A backup power module is built up on a channel-shaped base; this part closes it. 3,000 a year.

Datum: z = 0 at the ends of four posts, z toward the base; connector end y = 0; centreline x = 0.

- Posts: 4 mm hexagons, tapped M2.5 with mouths countersunk to 3.2 mm, at (±30, 3), (−31.75, 78.3) and (31.75, 66.9). Nothing may go below z = −1.
- The base is 69.85 wide outside and 68.65 inside. Its side walls end at z = 5.6; its panel lies from z = 13.0 to 13.6.
- The rear end must not shift. The base offers 4 × 0.8 slots through the panel at (±32.1, 96.5), and 0.8 wide guides in its side walls at y = 96.5, from z = 5.6 to 8.6, funnelled from 2.4 wide at the mouth over the first 1.5 mm.
- The circuit board's face is at z = 9.0. Two cable headers, 16 wide and 6.7 high, hang from it at x = ±12, facing y = 0.
- Keep 52 × 7 mm open at the front for plugs; behind it, close the space round the headers.
- Foam presses outward with 15 N.

The posts leave 1 mm below them, so thin sheet is the natural choice: 0.6 mm DC01 steel, folded into a tray and zinc plated. Four walls stiffen the floor against the foam.

The side lips stop 0.4 mm short of the base's walls. The front wall stands behind the plug opening and stops 0.4 mm short of the board, with a 17 mm wide opening round each header for 0.5 mm of clearance.

There is no post near the rear, so the rear wall does that work. It seats on the base's panel, and two 2.6 mm wide tabs fill the panel's thickness and end flush. Wings as wide as the base enter the side guides before the tabs reach their slots.

Small reliefs at the ends of the front and rear bends let the walls fold without tearing. The screw holes are countersunk 0.4 mm deep, which leaves a 0.2 mm land and keeps small-headed screws flush. They are drilled after folding, located from the rear wall.

The model, in CadQuery:

```python
"""Cover. Here z = 0 is its outer face, 0.6 mm below the posts' ends."""

import math

import cadquery as cq

WIDTH = 69.85
HEIGHT = 14.2  # 15 mm drive class
SHEET, BEND_R = 0.6, 0.3
FOLD = SHEET + BEND_R
WALL_H = 8  # the base's side walls
SEAM = 0.4  # between a wall's edge and the piece that it faces
NOTCH_W = 52.4
CORNER_R = 1
SIDE_Y = (14, 90.6)
WINDOW_R = 0.5
SLOT_Y = 96.5
TAB_X, TAB_W, TAB_R = 31.8, 2.6, 0.3
GUIDE_H = 3
EAR_POSTS = [(-30, 3), (30, 3)]
EDGE_POSTS = [(-31.75, 78.3), (31.75, 66.9)]
POSTS = EAR_POSTS + EDGE_POSTS
STANDOFF_L = 3
SCREW_HEAD = 4
SCREW_HOLE = 3.2
BOARD_T = 1.6
NUT_GAP_L = 6
BOARD_Z = HEIGHT - STANDOFF_L
SPACER_L = BOARD_Z - BOARD_T - SHEET
FRONT_Y, RELIEF_W = 7.5, 1
FRONT_W, FRONT_H = NOTCH_W - 2 * RELIEF_W, SHEET + SPACER_L - SEAM
PORT_X, PORT_W, PORT_H = 12, 17, 7.2  # openings for cable headers of 16 x 6.7
REAR_Y, REAR_W = SLOT_Y + SHEET / 2, WIDTH - 2 * FOLD - RELIEF_W
LIP_L, LIP_H, LIP_GAP_H = REAR_Y - FOLD - RELIEF_W / 2, HEIGHT - WALL_H - SEAM, 2.8
SIDES = (-1, 1)


def cover_floor():
    """The cover's flat middle, between its four bends."""
    return (
        cq.Workplane("XY")
        .box(WIDTH - 2 * FOLD, REAR_Y - FOLD, SHEET, centered=(True, False, False))
        .moveTo(0, 0)
        .rect(NOTCH_W, 2 * (FRONT_Y + FOLD))
        .cutBlind(SHEET)
        .edges("|Z and <Y")
        .edges("not(<X or >X)")
        .fillet(CORNER_R)
        .pushPoints([(s * (NOTCH_W - RELIEF_W) / 2, FRONT_Y + FOLD) for s in SIDES])
        .slot2D(2 * RELIEF_W, RELIEF_W, 90)
        .cutBlind(SHEET)
        .pushPoints([(s * (WIDTH / 2 - FOLD), REAR_Y - FOLD) for s in SIDES])
        .circle(RELIEF_W / 2)
        .cutBlind(SHEET)
    )


def front_wall():
    """Stands up to the board, with an opening for each header."""
    ports = (
        cq.Workplane("XY", origin=(0, FRONT_Y, SHEET + SPACER_L))
        .pushPoints([(s * PORT_X, 0) for s in SIDES])
        .box(PORT_W, 2 * SHEET, 2 * PORT_H)
        .edges("|Y")
        .fillet(WINDOW_R)
    )
    return (
        cq.Workplane("XY", origin=(0, FRONT_Y, FOLD))
        .box(FRONT_W, SHEET, FRONT_H - FOLD, centered=(True, False, False))
        .cut(ports)
        .edges("|Y and >Z")
        .fillet(WINDOW_R)
    )


def rear_wall():
    """Closes the far end and seats on the base; its wings run in the funnels, and its two tabs end flush in the slots."""
    foot = cq.Workplane("XY", origin=(0, REAR_Y - SHEET, FOLD))
    wings = foot.box(WIDTH, SHEET, LIP_H + GUIDE_H - FOLD, centered=(True, False, False))
    tabs = (
        cq.Workplane("XY", origin=(0, REAR_Y - SHEET / 2, HEIGHT - TAB_W / 2))
        .pushPoints([(s * TAB_X, 0) for s in SIDES])
        .box(TAB_W, SHEET, TAB_W)
        .edges("|Y")
        .fillet(TAB_R)
    )
    return (
        foot.box(REAR_W, SHEET, HEIGHT - SHEET - FOLD, centered=(True, False, False))
        .union(wings)
        .union(tabs)
    )


def side_lip(side):
    """Stiffens the cover from end to end, under the base's wall; a gap 6 long and 2.8 deep is cut in its edge at y = 14."""
    x = side * (WIDTH - SHEET) / 2
    gap = (
        cq.Workplane("XY", origin=(x, SIDE_Y[0], LIP_H))
        .box(SHEET, NUT_GAP_L, 2 * LIP_GAP_H)
        .edges("|X")
        .fillet(CORNER_R)
    )
    return (
        cq.Workplane("XY", origin=(x, 0, FOLD))
        .box(SHEET, LIP_L, LIP_H - FOLD, centered=(True, False, False))
        .cut(gap)
        .edges("|X and >Z")
        .fillet(CORNER_R)
    )


def bend(plane, start, side):
    """Profile of a quarter bend, from the floor's edge up to a wall."""
    c = math.sqrt(0.5)
    return (
        cq.Workplane(plane)
        .moveTo(start, 0)
        .threePointArc((start + side * FOLD * c, FOLD - FOLD * c), (start + side * FOLD, FOLD))
        .lineTo(start + side * BEND_R, FOLD)
        .threePointArc((start + side * BEND_R * c, FOLD - BEND_R * c), (start, SHEET))
        .close()
    )


cover = cover_floor().union(front_wall()).union(rear_wall())
for y, width, side in ((FRONT_Y + FOLD, FRONT_W, -1), (REAR_Y - FOLD, REAR_W, 1)):  # end bends
    cover = cover.union(bend("YZ", y, side).extrude(width / 2, both=True))
for side in SIDES:  # side lips and their bends
    cover = cover.union(bend("XZ", side * (WIDTH / 2 - FOLD), side).extrude(-LIP_L))
    cover = cover.union(side_lip(side))

# The screws enter from below, where the YX plane faces
result = (
    cover.copyWorkplane(cq.Workplane("YX"))
    .pushPoints([(y, x) for x, y in POSTS])
    .cskHole(SCREW_HOLE, SCREW_HEAD, 90)
)
```
